- Fills out the side of an exoskeleton's belt under a sewn cloth cover, so that the waist strap doesn't cut in.
- Datum: x forward along the belt from where its side becomes straight; heights above the hip axis.
- Area to pad: about 70 mm along the belt, starting some 10 mm behind the datum, and from height 50 to 200.
- A 38 mm waist strap crosses it at height 132.
- A ladder lock for 25 mm webbing lies flat on the belt at height 178. With its sewn tab it reaches from x = 0 to 47 and from height 161 to 195. The pad must leave it free, and its strap runs in from the rear.
- The cover is quilted into two upright rolls, and needs about 5 mm of filling.
- One pad on each side of the belt; 6,000 pads a year.

Soft filling of even thickness is quickest to make from sheet, so the pad is 5 mm foam, cut on a steel-rule die and left flat. The belt is nearly straight here, and no forming is needed.

The pad is 69 mm long and 148 high, which gives the waist strap padding on both sides of its line.

Its upper rear corner is cut away, forward to x = 48 and down to height 160. That clears the ladder lock and its tab by about 1 mm, and leaves the strap's way in from the rear open. A strip 10 mm wide remains in front of the lock, so the cover keeps its full height along its front edge.

All corners have a 2 mm radius. The notch makes the outline handed, but both faces of the foam are alike. Turned over, the same pad fits the other side, and one die serves both.

CAD program (CadQuery, mm):

```python
"""Flank pad."""

import cadquery as cq

FLANK_Z = (50, 198)
FLANK_PAD = ((-11, 58), 5)
CINCH_W = 25
CINCH_Z = 178
CINCH_LOCK_AT = 2
HOOK_SPAN = 21
HOOK_CHEEK = 3.5
TAB_L = 24

# it leaves room for the cinch's lock and its tab
(rear, front), (low, high) = FLANK_PAD[0], FLANK_Z
notch = (CINCH_LOCK_AT + HOOK_SPAN + TAB_L + 1, CINCH_Z - CINCH_W / 2 - HOOK_CHEEK - 2)

pad = (
    cq.Workplane("XY")
    .workplane(offset=-FLANK_PAD[1] / 2)
    .polyline([(rear, low), (front, low), (front, high), (notch[0], high), notch, (rear, notch[1])])
    .close()
    .extrude(FLANK_PAD[1])
    .edges("|Z")
    .fillet(2)
)

result = pad
```
